Our decapper lowers a head onto a capped tube; two steel points then come in from the sides, bite the cap and lift it. You design the block that lands on the cap, guides the points and pushes the cap off them when they draw back.

Datum: centre of the cap's top, z up, points along x. Caps are up to 18 across and may stand 0.8 off centre. The points are 7.88 across, at z -6, and end in a cone 5 long; their tips move from 16 to 6 from the axis. Joints behind them, 12 across, come in to x 26. The head's plate is at z 12, with M3 threads at x 13, y 10 to all four sides. Under it sit two M6 nuts at x 28 each side, down to z 5, which a spanner must reach with the block in place.

A sensor, thread M5 x 0.5, range 10, looks at the cap from behind at z -6; without a cap it must see nothing. Nothing may hang below z -16. The pull is up to 115 N. 100 a year.

Steel points slide in it and caps rub on it, so the block is acetal, which needs no grease. It is sawn from bar, then milled and drilled; 100 a year pay for no mould.

The body is 50 x 30 and 25 high, from z -13 to 12, and stays 1 mm clear of the joints. A pocket 21 across and 13 deep leaves 1.5 mm round the largest cap, and a 1.5 mm lead-in catches a tube off centre.

Reamed 8 mm bores for the points run through 14.5 mm of wall. With the tips on an 18 mm cap, at x 9, the cones end at x 14, and the bores guide the points over the 11 mm from there to x 25. Drawn back, the tips sit 5.5 mm inside that wall, so the cap is stripped off. The pull puts 115 / 2 / (8 x 11) = 0.65 MPa on each bore on average. It hangs on the tip, 10.5 mm from the middle of those 11 mm, so the bore bears most at x 14: about 0.65 x (1 + 6 x 10.5 / 11) = 4.4 MPa, far below the 60 or so at which acetal yields.

The top 9 mm is necked to 34 wide for the spanner. Opposite the sensor's thread a 9 mm hole lets it look out. Four 3.4 mm holes run right through for the screws.

The part in CadQuery (millimetres):

```python
"""Contact pad. The cap goes into its pocket. Its bores alone guide the jaws and carry their side load, and the pocket's wall strips the cap off them as they open."""

import cadquery as cq

BELT_Z = 835
SEAT_APEX = 3
TUBE_L = 75
CAP_OVER = 8
TUBE_Z = BELT_Z + SEAT_APEX + 3
CAP_Z = TUBE_Z + TUBE_L + CAP_OVER
TUBE_SENSOR = (5, 4, 18)
PAD_H = 12
JAW_D = 8
PAD, POCKET, POCKET_LEAD, PAD_SCREWS = (50, 30), (21, 13), 1.5, [(x, y) for x in (-13, 13) for y in (-10, 10)]
PAD_NECK, SIGHT_HOLE = (34, 9), 9  # room for a spanner on the shafts' nuts, and the hole through which the cap sensor looks out
JAW_Z = CAP_Z - 6
CLEAR = {3: 3.4, 4: 4.5, 5: 5.5, 6: 6.6, 8: 9, 10: 11, 12: 13}

r, depth = POCKET[0] / 2, POCKET[1]
bore_z = JAW_Z - CAP_Z

body = (
    cq.Workplane("XY", origin=(0, 0, -depth))
    .rect(*PAD)
    .extrude(depth + PAD_H - PAD_NECK[1])
    .union(cq.Workplane("XY", origin=(0, 0, -depth)).rect(PAD_NECK[0], PAD[1]).extrude(depth + PAD_H))
)
pocket = (
    cq.Workplane("XZ")
    .polyline([(0, 0), (r, 0), (r, POCKET_LEAD - depth), (r + POCKET_LEAD, -depth), (0, -depth)])
    .close()
    .revolve(360, (0, 0), (0, 1))
)
jaw_bores = cq.Workplane("YZ", origin=(-PAD[0] / 2, 0, bore_z)).circle(JAW_D / 2).extrude(PAD[0])
sensor_hole = cq.Workplane("XZ", origin=(0, 0, bore_z)).circle(TUBE_SENSOR[0] / 2).extrude(-PAD[1] / 2)
sight_hole = cq.Workplane("XZ", origin=(0, 0, bore_z)).circle(SIGHT_HOLE / 2).extrude(PAD[1] / 2)
screw_holes = (
    cq.Workplane("XY", origin=(0, 0, -depth))
    .pushPoints(PAD_SCREWS)
    .circle(CLEAR[3] / 2)
    .extrude(depth + PAD_H)
)

result = body.cut(pocket).cut(jaw_bores).cut(sensor_hole).cut(sight_hole).cut(screw_holes)
```
